The hollow sheet mast of a robot has a fixed back panel below and a removable service lid above, both 1.5 mm thick and flush with each other. The lower end of the lid needs something to screw to: two M3 screws, 38 mm either side of the centre line and 8 mm above the panel's top edge. Inside, the mast is at least 113 mm wide there, and cables run up its middle, 13 mm in front of the panel. The joint carries the lid's weight and the pull of a hand; 200 robots a year.

A 1.5 mm lid and panel that meet edge to edge can't hold each other, so a strip behind the seam bridges them. It is 100 x 30 mm, laser-cut from 3 mm S235. Half its height is welded behind the fixed panel, and the other 15 mm stands up behind the lid as a ledge, which also keeps the two sheets flush.

The M3 threads are cut straight into the strip. Its 3 mm gives six turns, enough for a cover screw, and saves loose nuts inside a mast that a hand can barely enter. They are tapped after welding, so they stay clean and in line. At 100 mm the strip leaves more than 6 mm to each side wall, and being only 3 mm thick it stays clear of the cables.

The part in build123d (millimetres):

```python
"""Lid bar, drawn lying flat: y points up the mast from the fixed panel's top edge, and the face at z = 0 lies against the panel."""

from build123d import *

SIDES = (-1, 1)
DOWN = (0, 0, -1)
PITCH = {3: 0.5, 4: 0.7, 5: 0.8, 6: 1, 8: 1.25}
LID_BAR = (100, 30, 3)
LID_BAR_SCREW = (38, 8)


def facing(point, normal):
    return Plane(point, z_dir=normal).location


def tapped(size, points, along, depth, blind=False):
    return [{"at": p, "along": along, "tap": size, "depth": depth, "blind": blind} for p in points]


def drill(holes):
    """Sinks these holes into the part that is being built. Under a blind thread the tap drill runs three pitches on."""
    base = (Align.CENTER, Align.CENTER, Align.MIN)
    for h in holes:
        r, lead = h.get("tap", h.get("d")) / 2, 1
        with Locations(facing(Vector(h["at"]) - Vector(h["along"]) * lead, h["along"])):
            Cylinder(r, h["depth"] + lead * (1 if h.get("blind") else 2), align=base, mode=Mode.SUBTRACT)
            if h.get("blind"):
                Cylinder(r - PITCH[h["tap"]] / 2, lead + h["depth"] + 3 * PITCH[h["tap"]], align=base, mode=Mode.SUBTRACT)
            if "countersink" in h:
                Cone(h["countersink"] / 2 + lead, r, h["countersink"] / 2 + lead - r, align=base, mode=Mode.SUBTRACT)


def block(size, at=(0, 0, 0), mode=Mode.ADD):
    """A box that stands on this point."""
    with Locations(at):
        Box(*size[:3], align=(Align.CENTER, Align.CENTER, Align.MIN), mode=mode)


LID_BAR_HOLES = tapped(3, [(side * LID_BAR_SCREW[0], LID_BAR_SCREW[1], LID_BAR[2]) for side in SIDES], DOWN, LID_BAR[2])

with BuildPart() as p:
    block(LID_BAR)
    drill(LID_BAR_HOLES)

result = p.part
```
